This is the sliding inner member of a hand-cranked jack that sets a mower's cutting height. It must not turn, since a screw inside moves it. Datum: the axis of the cross pin at its lower end.

- It slides in a square tube, 26 mm inside. With the jack at its shortest, that tube ends 7 mm above the pin; the stroke is 118 mm.
- A square nut, M14, 22 mm wide, is carried on its upper end, with its underside 153 mm above the pin.
- The M14 screw, with a 17 mm washer on its tip, runs down inside.
- The cross pin is a 12 mm sleeve on which the member swings.
- A cross tube, 30 mm in diameter, runs parallel to the pin, its axis 33 mm from the pin's. At full stroke it faces a lower corner of the member.

The load is 1 kN along the jack, and 3 kN over bumps. Grass juice and water get in. 120 a year.

A square tube inside a square tube keeps the nut from turning without a key or a groove, and both are stock sizes. I take 25 × 25 × 2 mm S235. It has half a millimetre of play on each side, which lets dirt through. Its 21 mm bore passes the 17 mm washer.

The tube is sawn to 165 mm, from the nut's underside to 12 below the pin, and drilled 12.2 mm through both walls. That is all the work on it. The hole leaves 6 mm of metal round it. The lower corners reach 17.3 mm from the pin's axis and the cross tube begins at 18.0, so the 12 mm must not be sawn longer. At 3 kN each wall presses on the sleeve with 3,000 / (2 × 2 × 12) = 62 MPa, and the tube itself sees 17 MPa.

The nut is welded on, and the piece is then zinc plated, since paint would scrape off in the outer tube. At full stroke 28 mm still overlap.

CAD program (OpenSCAD, mm):

```openscad
// Jack ram. z runs up along the jack, and its origin is the jack's top; the cross pin's axis, the brief's datum, lies at z = -208.3.

$fn = 96;
eps = 0.01;

JACK_TOP = [-607, 365];
JACK_FOOT = [-570, 160];
JACK_INNER = 25;
JACK_WALL = 2;
JACK_CAP = 12;
JACK_LENGTH = norm(JACK_TOP - JACK_FOOT);
JACK_TRAVEL = [-26, 92];
RAM_END = -JACK_LENGTH - 12;
RAM_SLEEVE_D = 12;
SPINDLE_COLLAR = 6;
JACK_NUT_T = 11;
JACK_NUT_Z = -JACK_CAP - SPINDLE_COLLAR + JACK_TRAVEL[0];

module rounded_square(size, r) {
    offset(r = r)
        square(size - 2 * r, center = true);
}

module square_tube(size, top, bottom) {
    translate([0, 0, bottom])
        linear_extrude(top - bottom)
            difference() {
                rounded_square(size, 2 * JACK_WALL);
                rounded_square(size - 2 * JACK_WALL, JACK_WALL);
            }
}

module ram() {
    difference() {
        square_tube(JACK_INNER, JACK_NUT_Z - JACK_NUT_T, RAM_END);
        translate([0, 0, -JACK_LENGTH])
            rotate([90, 0, 0])
                cylinder(d = RAM_SLEEVE_D + 0.2, h = JACK_INNER + 2 * eps, center = true);
    }
}

ram();
```
